- Covers one end of a servo motor's stator stack, so that coils can be wound straight onto its teeth; one end also carries a ring-shaped wiring board.
- Needed: 12,000 a year, two per motor, at opposite ends of the stack.
- Stack: bore 110 mm; twelve teeth 15 wide at 15°, 45° and so on; slots from radius 57 to 72 with 4 mm mouths; four 3.4 mm holes on a 148 circle at 45, 135, 195 and 345°.
- Coils stand up to 9.5 mm above the stack.
- Paper 0.25 thick lines each slot and ends level with the face that the coils bear on.
- Wiring board: 154 across, open inside 110, with notches 4.5 wide at 30, 150 and 240°; it must clear the coils.
- Room: 155 mm across.
- 200 V, at least 2.5 mm of creepage from coil to core; winding near 120 °C, then varnish.

The creepage sets the floor. The end turns lie across the joint between paper and base, so the paper's edge adds nothing, and the way from coil to core is the base's own thickness, 2.5 mm. That just meets the need with nothing to spare, so 2.5 mm is the least that the mould may give. The slots are cut through the base in the stack's own outline, so the paper passes straight through.

Twelve cheeks, 22 mm wide and 1.4 thick, stand at the bore to a height of 9.5 mm. They keep the turns from sliding inward over the tooth tips. An outer rim 11 mm high carries the wiring board 1.5 mm above the coils, and three pegs on the rim fit the board's notches.

Four 3 mm studs locate the piece in the stack's holes. That hole pattern is its own mirror image, so the same moulding turned over fits the other end, and one mould serves both.

I mould it in glass-filled, flame-retardant PBT, which stays stiff at winding temperature. Cheeks, rim and pegs all point away from the stack, so the mould parts on the flat face.

CAD program (FreeCAD, mm):

```python
"""Insulator. Covers one end of the stack, on four studs that fit one way only; the rim carries the connection board."""

import math

import FreeCAD as App
import Part
from FreeCAD import Vector

DRAFT = 1
CORE_DRAFT = 2
TEETH, TOOTH_W, SHOE_BACK, YOKE_FLAT, SLOT_MOUTH = 12, 15, 57, 72, 4
TOOTH_ANGLES = tuple(360 / TEETH * (k + 0.5) for k in range(TEETH))
STUD_D = 3
STUD_H = 3
STUD_PCD = 148
STUD_ANGLES = (45, 135, 195, 345)
INSULATOR_D, INSULATOR_BORE, INSULATOR_T, INSULATOR_H, CHEEK_T, CHEEK_W, CHEEK_H = 154, 110.6, 2.5, 11, 1.4, 22, 9.5
PEG_W, PEG_H, PEG_ANGLES = 4, 2, (30, 150, 240)
ORIGIN, UP = Vector(0, 0, 0), Vector(0, 0, 1)


def turned_by(x, y, angle):
    a = math.radians(angle)
    return x * math.cos(a) - y * math.sin(a), x * math.sin(a) + y * math.cos(a)


def on_circle(pcd, angles):
    return [turned_by(pcd / 2, 0, a) for a in angles]


def evenly(count):
    return [360 / count * k for k in range(count)]


def lean(depth, angle=CORE_DRAFT):
    return depth * math.tan(math.radians(angle))


def revolved(points):
    """A section turned about Z."""
    section = Part.makePolygon([Vector(x, 0, z) for x, z in points + points[:1]])
    return Part.Face(section).revolve(ORIGIN, UP, 360)


def rectangle(length, width, z, radius=0):
    """A centred rectangle at the height z, with rounded corners if a radius is given."""
    x, y = length / 2 - radius, width / 2 - radius
    corners = [(x, y), (-x, y), (-x, -y), (x, -y)]
    if not radius:
        return Part.makePolygon([Vector(u, v, z) for u, v in corners + corners[:1]])
    arcs = [Part.makeCircle(radius, Vector(u, v, z), UP, 90 * k, 90 * k + 90) for k, (u, v) in enumerate(corners)]
    edges = []
    for k, arc in enumerate(arcs):
        edges += [Part.makeLine(arcs[k - 1].Vertexes[-1].Point, arc.Vertexes[0].Point), arc]
    return Part.Wire(edges)


def drafted(length, width, start, end, angle=DRAFT, radius=0):
    """A rectangular block from the height start, narrowing toward the height end."""
    inset = lean(end - start, angle)
    top_radius = radius - inset if radius else 0
    outlines = [
        rectangle(length, width, start, radius),
        rectangle(length - 2 * inset, width - 2 * inset, end, top_radius),
    ]
    return Part.makeLoft(outlines, True, True)


def around(shape, radius, angles):
    """Copies of a shape set out at a radius and turned about Z."""
    return [shape.translated(Vector(radius, 0, 0)).rotated(ORIGIN, UP, a) for a in angles]


def pins(places, d, start, end, angle=CORE_DRAFT):
    """Bosses, d across at the height start and narrowing toward end."""
    height = abs(end - start)
    direction = Vector(0, 0, 1 if end > start else -1)
    return [Part.makeCone(d / 2, d / 2 - lean(height, angle), height, Vector(x, y, start), direction) for x, y in places]


def stator_slots():
    """The room between each two teeth, with its mouth, through the floor."""
    turn = 180 / TEETH
    bottom, height = -1, INSULATOR_T + 2
    half = [turned_by(u, TOOTH_W / 2, -turn) for u in (SHOE_BACK, YOKE_FLAT)]
    points = [(SHOE_BACK / math.cos(math.radians(turn)), 0), *half,
              (YOKE_FLAT / math.cos(math.radians(turn)), 0), *[(x, -y) for x, y in half[::-1]]]
    outline = Part.makePolygon([Vector(x, y, bottom) for x, y in points + points[:1]])
    slot = Part.Face(outline).extrude(Vector(0, 0, height))
    corners = [e for e in slot.Edges if e.BoundBox.ZLength > 1 and abs(e.CenterOfMass.y) > 1]
    slot = slot.makeFillet(0.5, corners)
    mouth = Part.makeBox(8, SLOT_MOUTH, height, Vector(SHOE_BACK - 4, -SLOT_MOUTH / 2, bottom))
    return around(slot.fuse(mouth).removeSplitter(), 0, evenly(TEETH))


STUDS = on_circle(STUD_PCD, STUD_ANGLES)

rim, bore = INSULATOR_D / 2, INSULATOR_BORE / 2
cheek = drafted(CHEEK_T, CHEEK_W, INSULATOR_T, CHEEK_H, radius=0.5)
cheeks = around(cheek, SHOE_BACK - CHEEK_T / 2 - 0.1, TOOTH_ANGLES)
peg = drafted(1.3, PEG_W, INSULATOR_H, INSULATOR_H + PEG_H, 3)
pegs = around(peg, rim - 1, PEG_ANGLES)

insulator = revolved([(bore, 0), (rim, 0), (rim - 0.2, INSULATOR_H), (rim - 1.8, INSULATOR_H), (rim - 2, INSULATOR_T), (bore + 0.1, INSULATOR_T)])
insulator = insulator.cut(stator_slots())
insulator = insulator.multiFuse(pins(STUDS, STUD_D, 0, -STUD_H) + cheeks + pegs).removeSplitter()

result = insulator
Part.show(result)
```
